On top of a servo motor a signal module must turn by hand through 180° and then stay put; this part is its fixed pivot. Heights are from the motor's flat seat, which has a 14 mm cable hole and four M3 threads on a 22.6 mm square. The module's base has a 17 mm bore from 6.5 to 13.8 mm, and below it a stop lug 40° long, between radii 9.4 and 11.6 mm, hanging down 2.2 mm. A corrugated friction ring 3.5 mm wide, an O-ring 14.5 x 1.5 and a 1.2 mm snap ring work between the two; an 18 x 1.5 O-ring seals the seat. A cable plug of 10.2 x 4 mm passes through the middle. Friction reaches 1.3 Nm. IP64, 10,000 a year.

The plug's diagonal is 11 mm, so the bore is 11.5 mm at its narrowest. With the base's 17 mm bore round it, little wall remains for three grooves: about 1.4 mm under the O-ring. Zinc die-casts that thin and sound, and turns cleanly, so only the neck and its grooves are machined.

The neck is 16.94 mm, for a running fit. From below it carries the friction ring, the O-ring above it, and the snap ring just over the base's hub, which stops the module lifting off.

The stop's track is cored into the top of the foot. It spans the lug's 40° plus 180° of travel, with 0.2 mm of play, and needs no separate pin.

Below is a 28 mm square foot with screw seats at 3.5 mm, so the M3 heads stay under the turning base. A 1.15 mm deep groove squeezes the 1.5 mm O-ring on the seat.

The model, in CadQuery:

```python
"""Module foot."""

from math import cos, radians, sin, tan
import cadquery as cq

DRAFT, CORE_DRAFT = 1, 2
FOOT, FOOT_SCREWS, FOOT_CORNER = 28, 22.6, 2.7
FOOT_RING, FOOT_CORD, FOOT_GROOVE = 18, 1.5, 1.15
MODULE_SEAT = 3.5
BASE_Z = 6.5
FOOT_NOSE = (17.3, 4)
MODULE_RANGE, STOP_ARC, STOP_R, STOP_H, STOP_PLAY = 180, 40, (9.4, 11.6), 2.2, 0.2
NECK_D = 17
NECK_BORE = 11.5
NECK_PLAY = 0.06
NECK_TOP = 17.1
FRICTION_GROOVE, SEAL_GROOVE, CLIP_GROOVE = (15.3, 7, 3.7), (14.7, 11.3, 2), (16.4, 14, 1.3)


def turned(point, angle):
    """A point turned about the origin."""
    a = radians(angle)
    return (point[0] * cos(a) - point[1] * sin(a), point[0] * sin(a) + point[1] * cos(a))


def lean(depth, angle=DRAFT):
    return depth * tan(radians(angle))


def spun(profile):
    """The solid of revolution of (radius, z) points about z."""
    return cq.Workplane("XZ").polyline(profile).close().revolve(360, (0, 0, 0), (0, 1, 0))


def pin(d, z0, z1, angle=CORE_DRAFT):
    """A drafted round, d across at z0 and widening toward z1."""
    return spun([(0, z0), (d / 2, z0), (d / 2 + lean(abs(z1 - z0), angle), z1), (0, z1)])


def sector(plane, inner, outer, start, end):
    """A part of a ring, between two angles."""
    middle = (start + end) / 2
    return (
        plane.moveTo(*turned((inner, 0), start))
        .threePointArc(turned((inner, 0), middle), turned((inner, 0), end))
        .lineTo(*turned((outer, 0), end))
        .threePointArc(turned((outer, 0), middle), turned((outer, 0), start))
        .close()
    )


def foot_blank(profile, seat):
    """A square foot under a turned cone, with four screw seats and an O-ring groove below."""
    outline = cq.Sketch().rect(FOOT, FOOT).vertices().fillet(FOOT_CORNER)
    screw = pin(6.4, seat, 20, 3).union(pin(3.4, seat, 0, 3)).val()
    screws = (
        cq.Workplane("XY")
        .rarray(FOOT_SCREWS, FOOT_SCREWS, 2, 2)
        .eachpoint(lambda loc: screw.moved(loc))
    )
    inner, outer = FOOT_RING / 2 - 0.2, FOOT_RING / 2 + FOOT_CORD + 0.5
    groove = spun([(inner, 0), (inner + 0.1, FOOT_GROOVE), (outer - 0.1, FOOT_GROOVE), (outer, 0)])
    return (
        cq.Workplane("XY")
        .placeSketch(outline)
        .extrude(20, taper=1.5)
        .intersect(spun(profile))
        .cut(screws)
        .cut(groove)
    )


def stop_sector(sweep, play):
    """The base's stop lug; with a sweep and play, its track in the foot."""
    top = cq.Workplane("XY", origin=(0, 0, BASE_Z))
    return sector(
        top, STOP_R[0] - play, STOP_R[1] + play, -STOP_ARC / 2, sweep + STOP_ARC / 2
    ).extrude(-(STOP_H + play), taper=4)


def module_foot_casting():
    blank = foot_blank(
        [(0, 0), (20, 0), (20, MODULE_SEAT), (17.5, MODULE_SEAT), (12.8, BASE_Z - 0.5), (12.7, BASE_Z), (0, BASE_Z)],
        MODULE_SEAT,
    )
    length = FOOT_NOSE[0] - FOOT / 2 + 1.5
    nose = (
        cq.Workplane("XY", origin=(FOOT_NOSE[0] - length / 2, 0, 0))
        .placeSketch(cq.Sketch().rect(length, FOOT_NOSE[1]).vertices().fillet(0.8))
        .extrude(MODULE_SEAT, taper=2)
    )
    return (
        blank.union(nose)
        .union(pin(NECK_D + 0.5, NECK_TOP, BASE_Z, DRAFT))
        .cut(pin(NECK_BORE, NECK_TOP, 0))
        .cut(stop_sector(MODULE_RANGE, STOP_PLAY))
    )


NECK_GROOVES = (FRICTION_GROOVE, SEAL_GROOVE, CLIP_GROOVE)

r = (NECK_D - NECK_PLAY) / 2
grooves = [p for d, z, width in NECK_GROOVES for p in ((r, z), (d / 2, z), (d / 2, z + width), (r, z + width))]
foot = module_foot_casting().cut(
    spun([(12, BASE_Z), (r, BASE_Z), *grooves, (r, NECK_TOP - 0.4), (r - 0.4, NECK_TOP), (12, NECK_TOP)])
)

result = foot
```
